Design one segment of a motor's commutator, which has 102 of them with 0.8 mm insulating sheets between. Axial sizes start at the end that faces the winding.

- Brushes run on an 80 mm diameter, between 13.5 and 38.5 mm.
- Two copper wires of 1.6 mm reach each segment, and every third segment also gets one of 1.25 mm; they lie one above the other, between radii of 50.8 and 55.8 mm. They may be flattened, and are welded.
- A steel bush of 49 mm diameter lies inside; keep at least 2.5 mm of insulation to it.
- An insulating moulding, cast in afterwards, must hold each segment against 2,000 rpm from both ends.
- The rear bearing starts at 54 mm.
- Current: 36 A continuously through the motor, 210 A at peak.
- 306,000 a year.

One segment takes 3.53° of the circle. With the sheets taken off, that is a wedge 0.9 mm thick at the root and 2.6 mm at the rim. Copper can be drawn to this wedge, so each bar is sawn from the strip and only its steps, notches and slot are milled. At 306,000 a year that saves milling both flanks, though the step above the track still turns 12 g of copper into chips for each bar.

The bar is 45 mm long. Its track leaves room at both ends of the brush, and is 1.7 mm thick at the surface. It is turned to 80 mm diameter only on the finished armature. A bar milled to 40 mm radius would have nothing left on it for that and would end up undersize, so the track is milled 0.4 mm higher, to 40.4 mm radius. At the winding end a 5 mm long riser reaches up to 55.8 mm radius. A slot 1.2 mm wide and 5 mm deep takes the flattened wires and leaves at least 0.5 mm of copper on each side. Three wires have 5.25 mm² of copper, and the slot 6 mm², so they go in when pressed down.

The root stops at 27.5 mm radius, 3 mm from the bush. A notch 3 mm high and 6 mm deep in each end lets the moulding hook in. At 2,000 rpm a turned bar of about 7 g pulls with only 12 N.

The part in CadQuery (millimetres):

```python
"""Commutator bar. The wire ends are welded in the riser's slot; the track is turned last, on the finished armature."""

import math
import cadquery as cq

SLOTS = 34
SECTIONS = 3
WIRE = 1.6
UPPER_LAYER = (47.3, 55.8)
BARS = SECTIONS * SLOTS
MICA_T = 0.8
BAR_PITCH = 360 / BARS
COMMUTATOR_D = 80
TRACK_STOCK = 0.4  # left on the track's radius for turning
TRACK_R = COMMUTATOR_D / 2 + TRACK_STOCK  # as milled
COMMUTATOR_LENGTH = 45
RISER_R, RISER_LENGTH, BAR_ROOT_R = UPPER_LAYER[1], 5, 27.5
RISER_SLOT, WIRE_GAP = 1.2, 0.1  # the wire ends are flattened to the slot's width and lie in it one above the other
EQUALISER_WIRE = (RISER_R - 2 * (WIRE + WIRE_GAP) - WIRE, RISER_R - 2 * (WIRE + WIRE_GAP))
ANCHOR_R, ANCHOR_W, ANCHOR_DEPTH = 33, 3, 6


def tan(degrees):
    return math.tan(math.radians(degrees))


def both_sides(side):
    return [(x, -y) for x, y in side] + side[::-1]


def wire_end(radii):
    return both_sides([(r, RISER_SLOT / 2) for r in radii])


def bar_section():
    """The drawn copper wedge that a bar is cut from."""
    return both_sides([(r, r * tan(BAR_PITCH / 2) - MICA_T / 2) for r in (BAR_ROOT_R, RISER_R)])


wire_slot = cq.Workplane("XY").polyline(wire_end((EQUALISER_WIRE[0], RISER_R + 1))).close().extrude(COMMUTATOR_LENGTH)

above_track = (
    cq.Workplane("XY")
    .workplane(offset=RISER_LENGTH)
    .circle(RISER_R + 1)
    .circle(TRACK_R)
    .extrude(COMMUTATOR_LENGTH - RISER_LENGTH)
)

# the hub's two rings hook into the notches
notches = (
    cq.Workplane("XZ")
    .pushPoints([(ANCHOR_R, ANCHOR_DEPTH / 2), (ANCHOR_R, COMMUTATOR_LENGTH - ANCHOR_DEPTH / 2)])
    .rect(ANCHOR_W, ANCHOR_DEPTH)
    .extrude(2, both=True)
)

bar = (
    cq.Workplane("XY")
    .polyline(bar_section())
    .close()
    .extrude(COMMUTATOR_LENGTH)
    .cut(wire_slot)
    .cut(above_track)
    .cut(notches)
)

result = bar
```
